Customers identify a small air cylinder and read its pressure limit from this plate, which must stay legible under oily fingers and occasional wiping indoors at up to 45 °C. It goes on a flat, hard-anodised aluminium side with 24 x 52 mm free, must add no more than 0.2 mm to the height, and is needed 20,000 times a year.

Engraving would cut through the anodising, and a metal plate would add height for no gain. A self-adhesive polyester film, 0.1 mm thick, stands up to oil and uses half the height allowed.

A blank film would not tell the customer anything, so this one carries the cylinder's type, 25 x 20 for its bore and stroke in millimetres, and its limit of 1.0 MPa in black characters at least 2 mm high. They are printed by thermal transfer with a resin ribbon, whose print withstands oil and wiping and adds no height that matters.

I make it 26 x 16 mm. That leaves 8 mm of the flat's 24 mm width free, so an operator can place it by hand without the film running over an edge, where it would start to peel. The corners have a 1 mm radius, because a sharp corner is the first place a finger or cloth lifts.

The outline is a plain rounded rectangle, cut on a steel-rule die. The program draws the film alone and gives the print in a comment.

CAD program (build123d, mm):

```python
"""Label."""

from build123d import *

LABEL_L = 26
LABEL_W = 16
LABEL_T = 0.1
LABEL_R = 1

# Printed on top, by thermal transfer with a black resin ribbon: the type "25 x 20" and "1.0 MPa", at least 2 mm high
with BuildPart() as label:
    with BuildSketch():
        RectangleRounded(LABEL_L, LABEL_W, LABEL_R)
    extrude(amount=LABEL_T)

result = label.part
```
